Design the lid of a small toy gearbox. It also carries the motor. Origin: the main shaft's axis, heights from the case's rim, in mm.
- The case's outline is given; its bosses for 2.2 tapping screws, with 3.6 spigots 0.8 high, stand at (15.5, -7), (-16, -9.8) and (0, 25.8).
- The main shaft's steel head, 6 across, turns at (0, 0). A 4 mm steel shaft turns at (12.3, 10.3) and passes through.
- Two fixed pins of 2 mm, at (-12.8, 2.3) and (-7.6, 12.5), rise 2 above the rim, and may be 0.5 longer. The upper gear on the first turns 0.3 below the rim; it is gated 4.5 from its axis, in a web sunk 0.7, where a scar may stand 0.5 proud.
- The motor stands upright at (-20.6, 10.7), its face 1.7 above the rim. Its can is 20.1 across and 15.1 over the flats, with a 6.15 front boss. It must stay put while the gearbox is tested and handled.
- Greased; 100,000 a year.

Two steel shafts turn in this lid, so it is moulded in acetal, which makes a bearing with grease and needs no bushes. The plate is 1.7 mm thick, and the bores have 0.15 mm of play.

The motor is held by a sleeve that rises 8 mm from the plate. Only its lowest 2.7 mm grip, 0.08 mm under the can's size; above that it opens out, so the motor drops in easily and the press stays short. The sleeve follows the can's flats, which keeps the motor from turning.

The pins end in blind posts 2.7 mm deep, 0.7 more than a nominal pin needs, so a long one cannot lift the lid. A ring groove 0.5 mm deep runs round the first pin, over the gate of the gear below, and gives its scar more room. At the screws the plate thickens to 2.2 mm, with counterbores below that drop over the case's spigots and locate the lid.

CAD program (build123d, mm):

```python
"""Gear case lid. From its underside, on the main shaft's axis; the foot of the sleeve grips the motor."""

import math
from build123d import *

def polar(r, angle, at=(0, 0)):
    return at[0] + r * math.cos(math.radians(angle)), at[1] + r * math.sin(math.radians(angle))


def slope(angle):
    return math.tan(math.radians(angle))


THIN = 1.4
DRAFT = 1.2
PLAY = 0.1
SCAR = 0.5  # a gate's scar stands so far proud at most
SCREW_CLEAR = 2.4
BOSS_D = 4.4
SPIGOT_D, SPIGOT_H = 3.6, 0.8
PIN_D = 2
BEARING = 0.15
GRIP = 0.08
TIMING_SHAFT_D = 4
FINE = 0.5
PINION = 10
WHEEL = 36
MAIN_WHEEL = 42
COARSE = 0.8
POST_TEETH = 8
TIMING_TEETH = 32
TIMING_WAY = 40
TIMING_APART, GEARS_APART = COARSE * (POST_TEETH + TIMING_TEETH) / 2, FINE * (PINION + WHEEL) / 2
FIRST_PIN_WAY, SECOND_PIN_WAY, MOTOR_WAY = 170, 63, 133
TIMING_AT, FIRST_PIN = polar(TIMING_APART, TIMING_WAY), polar(FINE * (PINION + MAIN_WHEEL) / 2, FIRST_PIN_WAY)
SECOND_PIN, MOTOR_AT = polar(GEARS_APART, SECOND_PIN_WAY, FIRST_PIN), polar(GEARS_APART, MOTOR_WAY, FIRST_PIN)
CASE_TOP = 28.5
LID_TOP = 30.2
CASE_ROUNDS = [((0, 0), 12.7), (TIMING_AT, 15.2), (SECOND_PIN, 11.2), (MOTOR_AT, 6), (FIRST_PIN, 11.3)]
LID_SCREWS, LID_PAD = [(15.5, -7), (-16, -9.8), (0, 25.8)], 2.2
GEAR_GATE_R = 4.5
GEAR_PIN_L = 18
GEAR_PIN_Z = 12.5
PIN_ROOM = 0.7  # a seat is so much longer than its ISO 2338 pin, which may be 0.5 long or short
MOTOR_D = 20.1
MOTOR_FLATS = 15.1
MOTOR_BOSS_D = 6.15
HUB_D = 6
CUT = Mode.SUBTRACT


def spot(axis, u, v, w):
    """The point w along an axis, at u, v on the other two in the order x, y, z."""
    return Vector(*{"x": (w, u, v), "y": (u, w, v), "z": (u, v, w)}[axis])


def rect(u0, u1, v0, v1):
    return [(u0, v0), (u1, v0), (u1, v1), (u0, v1)]


def contour(corners, place, r=0, inset=0):
    """A closed wire through corners (u, v) or (u, v, radius), set in by inset; place(u, v) puts it in space."""
    points = [Vector(c[0], c[1]) for c in corners]
    hand = math.copysign(1, sum(a.cross(b).Z for a, b in zip(points, points[1:] + points[:1])))
    runs = []
    for k, corner in enumerate(corners):
        come, go = (points[k] - points[k - 1]).normalized(), (points[(k + 1) % len(points)] - points[k]).normalized()
        bend = math.atan2(come.cross(go).Z, come.dot(go))
        left = Vector(-(come + go).Y, (come + go).X).normalized()
        point = points[k] + left * (hand * inset / math.cos(bend / 2))
        radius = corner[2] if len(corner) > 2 else r
        if radius:
            radius = max(radius - inset * math.copysign(1, bend * hand), 0.1)
            back = radius * math.tan(abs(bend) / 2)
            runs.append([point - come * back, point + left * math.copysign(radius / math.cos(bend / 2) - radius, bend), point + go * back])
        else:
            runs.append([point])
    runs, edges = [[place(p.X, p.Y) for p in run] for run in runs], []
    for run, after in zip(runs, runs[1:] + runs[:1]):
        edges += [Edge.make_three_point_arc(*run)] if len(run) > 1 else []
        edges += [Edge.make_line(run[-1], after[0])] if (run[-1] - after[0]).length > 1e-5 else []
    return Wire(edges)


def prism(axis, corners, a, b, draft=0, r=0, inset=0):
    """An outline extruded along an axis from a to b, narrowing by draft."""
    def sketch(level, more=0):
        return Face(contour(corners, lambda u, v: spot(axis, u, v, level), r, inset + more))

    with BuildPart() as feature:
        if draft:
            loft([sketch(a), sketch(b, abs(b - a) * slope(draft))], ruled=True)
        else:
            extrude(sketch(a), amount=abs(b - a), dir=spot(axis, 0, 0, b - a).normalized())
    return feature.solid()


def rod(axis, d, at, a, b, draft=0):
    """A round pin or hole along an axis from a to b, d across at a, narrowing by draft."""
    plane, length = Plane(spot(axis, *at, a), x_dir=spot(axis, 0.6, 0.8, 0), z_dir=spot(axis, 0, 0, b - a)), abs(b - a)
    return Solid.make_cone(d / 2, d / 2 - length * slope(draft), length, plane) if draft else Solid.make_cylinder(d / 2, length, plane)


def turned(axis, profile, at=(0, 0), r=0):
    """A profile of (radius, height) or (radius, height, corner radius) revolved about an axis."""
    sketch = Face(contour(profile, lambda radius, w: spot(axis, at[0] + 0.6 * radius, at[1] + 0.8 * radius, w), r))
    with BuildPart() as feature:
        revolve(sketch, Axis(spot(axis, *at, 0), spot(axis, 0, 0, 1)))
    return feature.solid()


def bore(axis, d, a, b, at=(0, 0)):
    """A hole from a to b, with a lead-in at a."""
    way = math.copysign(1, b - a)
    return turned(axis, [(0, a - way), (d / 2 + 0.25, a - way), (d / 2 + 0.25, a), (d / 2, a + way * 0.3), (d / 2, b), (0, b)], at)


def case_outline():
    """Corners of the belt line round the gears."""
    normals = [math.atan2(b[1] - a[1], b[0] - a[0]) - math.acos((r - s) / math.dist(a, b)) for (a, r), (b, s) in zip(CASE_ROUNDS, CASE_ROUNDS[1:] + CASE_ROUNDS[:1])]
    bends = [(normals[k] - normals[k - 1]) % math.tau for k in range(len(normals))]
    return [(*polar(r / math.cos(bend / 2), math.degrees(normal - bend / 2), at), r) for (at, r), normal, bend in zip(CASE_ROUNDS, normals, bends)]


def motor_can(a, b, grow=0, draft=0):
    flat = MOTOR_FLATS / 2 + grow
    return rod("z", MOTOR_D + 2 * grow, (0, 0), a, b, draft) & prism("z", rect(-15, 15, -flat, flat), a, b, draft)


thick, pins, pin_top = LID_TOP - CASE_TOP, (FIRST_PIN, SECOND_PIN), GEAR_PIN_Z + GEAR_PIN_L + PIN_ROOM - CASE_TOP
with BuildPart() as lid:
    add(prism("z", case_outline(), 0, thick, inset=-0.25))
    with BuildSketch():
        with Locations(*LID_SCREWS):
            Circle(BOSS_D / 2 + 0.5)
    extrude(amount=LID_PAD)
    add([rod("z", 2 * PIN_D, at, 0, pin_top + 1, DRAFT) for at in pins])
    with Locations(MOTOR_AT):
        add(motor_can(0, thick + 8, THIN + 0.2, DRAFT))
        add([motor_can(thick, 12, -GRIP / 2), motor_can(thick + 2.7, 12, 0.1, -DRAFT)], mode=CUT)
    for d, at in ((MOTOR_BOSS_D + PLAY, MOTOR_AT), (HUB_D + BEARING, (0, 0)), (TIMING_SHAFT_D + BEARING, TIMING_AT)):
        add(bore("z", d, 0, thick + 0.1, at), mode=CUT)
    add([bore("z", PIN_D + PLAY / 2, 0, pin_top, at) for at in pins], mode=CUT)
    with BuildSketch(), Locations(FIRST_PIN):
        Circle(GEAR_GATE_R + 1)
        Circle(GEAR_GATE_R - 1, mode=CUT)
    extrude(amount=SCAR, mode=CUT)
    with Locations(Plane.XY.rotated((180, 0, 0))), Locations(*((x, -y) for x, y in LID_SCREWS)):
        CounterBoreHole(SCREW_CLEAR / 2, (SPIGOT_D + PLAY) / 2, SPIGOT_H + PLAY, 3)

result = lid.part
```
